In a servo's gearbox, a hardened 3.5 mm pin stands in a die-cast A380 deck and carries two gears. A bush in the cover holds its top. The pin's foot needs a seat that holds it upright and tight for life, and the lowest gear needs something to turn on.

Measure from the deck's underside. The deck offers a 9 mm through bore, with a machined seat, 12 mm across, round it at 2.0 mm. The pin's foot is at 0.1 mm. The motor lies against the underside, so nothing may stand out there. The lowest gear, with a 5.2 mm steel hub, turns at up to 2,125 rpm from 2.35 mm upward, in grease; outside 12.7 mm across, its rim hangs down to 1.85 mm, round the seat.

At stall the pin pushes sideways here with about 1 kN. The servo is made 30,000 times a year.

Pressed straight into the aluminium, the pin would bear on 3.5 × 1.9 mm: 1,000 / 6.65 = 150 MPa, about the yield of A380, and it would work loose. A bush of 9 mm brings that down to about 70 MPa.

It is turned from free-cutting brass, which also makes a good running face for a steel gear in grease. Its top therefore has a flange 10 mm across and 0.3 mm thick, which stops the bush on the deck's seat and leaves 0.05 mm under the gear for the grease.

Both fits are presses of 0.03 mm: 9.03 mm outside and a 3.47 mm bore. The length of 2.25 mm ends 0.05 mm above the deck's underside, clear of the motor. A 0.3 mm chamfer leads it into the deck, and a 0.1 mm one leads the pin in.

CAD program (OpenSCAD, mm):

```openscad
// Deck bush, flange up; z = 0 is its lower end, 0.05 mm above the deck's underside.

$fn = 96;

CHAMFER = 0.3;
EDGE_BREAK = 0.1;
DECK_BUSH_D = 9;
DECK_BUSH_LENGTH = 2.25;
BUSH_FLANGE_D = 10;
BUSH_FLANGE = 0.3;
MIDDLE_PIN = 3.5;
PIN_PRESS = 0.03;

d = DECK_BUSH_D + PIN_PRESS;
length = DECK_BUSH_LENGTH;
bore = MIDDLE_PIN - PIN_PRESS;
flange_d = BUSH_FLANGE_D;

rotate_extrude()
    polygon([
        [bore / 2, 0],
        [d / 2 - CHAMFER, 0],
        [d / 2, CHAMFER],
        [d / 2, length - BUSH_FLANGE],
        [flange_d / 2, length - BUSH_FLANGE],
        [flange_d / 2, length],
        [bore / 2 + EDGE_BREAK, length],
        [bore / 2, length - EDGE_BREAK]
    ]);
```
